A worm gear motor turns a lead screw through a coupling. This part holds the motor to the plate in which the screw runs. Each machine has two such drives; at 800 machines that makes 1,600 a year.

Datum: the shaft's axis, with z = 0 on the motor's mounting face and the plate on the +z side.

- Plate: face at z = 35, M4 threads at x −14 and 8, y ±33.5.
- Motor: body x −40 to 18, y ±20, below z = 0. Four M4 threads, 6 deep, at x −35 and 13, y ±15. A 13 mm boss stands 1 mm high round the 8 mm shaft.
- Coupling: 20 mm diameter, z 5.7 to 31.7. It allows 1 mm of offset. A key reaches its set screws from +x.
- Load: 0.65 N m of motor torque, no thrust.
- Surroundings: a damp kitchen machine.

The motor has to stand 35 mm off the plate, with a coupling in between that a key can reach. A top hat section does this in one piece: a web for the motor, two legs, and two feet on the plate. Both ends stay open, so the set screws are in plain reach.

I laser it from 2 mm S235 and make four bends; zinc plating keeps off the damp. The load is small: 0.65 N m over feet screws 67 mm apart is about 10 N a side.

The section is 50 mm wide outside, which leaves 13 mm between each leg and the coupling. The feet run out to 80 mm overall, so the M4 heads clear the bends. A 14 mm hole passes the motor's boss. All screw holes are 4.5 mm; the small misalignment that they allow is what the coupling takes up.

CAD program (FreeCAD, mm):

```python
"""Motor saddle."""

import FreeCAD as App
import Part
from FreeCAD import Vector

WORM_HOLES = [(x, y) for x in (-35, 13) for y in (-15, 15)]
SADDLE_T, SADDLE_H, SADDLE_W, SADDLE_FEET, SADDLE_X = 2, 35, 50, 80, (-42, 20)
SADDLE_SCREWS = [(x, y) for x in (-14, 8) for y in (-33.5, 33.5)]
CLEAR = {3: 3.4, 4: 4.5, 5: 5.5, 6: 6.6, 8: 9}  # ISO 273, medium


def bore(shape, d, depth, *starts):
    return shape.cut([Part.makeCylinder(d / 2, depth, Vector(*start)) for start in starts])


def round_bends(shape, radius, corners):
    """Rounds the edges along x that pass through those (y, z) corners."""
    middle = sum(SADDLE_X) / 2
    points = [Vector(middle, y, z) for y, z in corners]
    edges = [e for e in shape.Edges if any(e.CenterOfMass.distanceToPoint(p) < 0.01 for p in points)]
    return shape.makeFillet(radius, edges)


leg, foot = SADDLE_W / 2, SADDLE_FEET / 2
inner_leg, foot_z = leg - SADDLE_T, SADDLE_H - SADDLE_T

section = [
    (-foot, foot_z), (-leg, foot_z), (-leg, 0), (leg, 0), (leg, foot_z), (foot, foot_z),
    (foot, SADDLE_H), (inner_leg, SADDLE_H), (inner_leg, SADDLE_T),
    (-inner_leg, SADDLE_T), (-inner_leg, SADDLE_H), (-foot, SADDLE_H),
]
points = [Vector(SADDLE_X[0], y, z) for y, z in section]
face = Part.Face(Part.makePolygon(points + points[:1]))
saddle = face.extrude(Vector(SADDLE_X[1] - SADDLE_X[0], 0, 0))

# inside and outside of the bends
saddle = round_bends(saddle, SADDLE_T, [(-leg, foot_z), (leg, foot_z), (-inner_leg, SADDLE_T), (inner_leg, SADDLE_T)])
saddle = round_bends(saddle, 2 * SADDLE_T, [(-leg, 0), (leg, 0), (-inner_leg, SADDLE_H), (inner_leg, SADDLE_H)])

saddle = bore(saddle, 14, SADDLE_T, (0, 0, 0))
saddle = bore(saddle, CLEAR[4], SADDLE_T, *[(x, y, 0) for x, y in WORM_HOLES], *[(x, y, foot_z) for x, y in SADDLE_SCREWS])

result = saddle
Part.show(result)
```
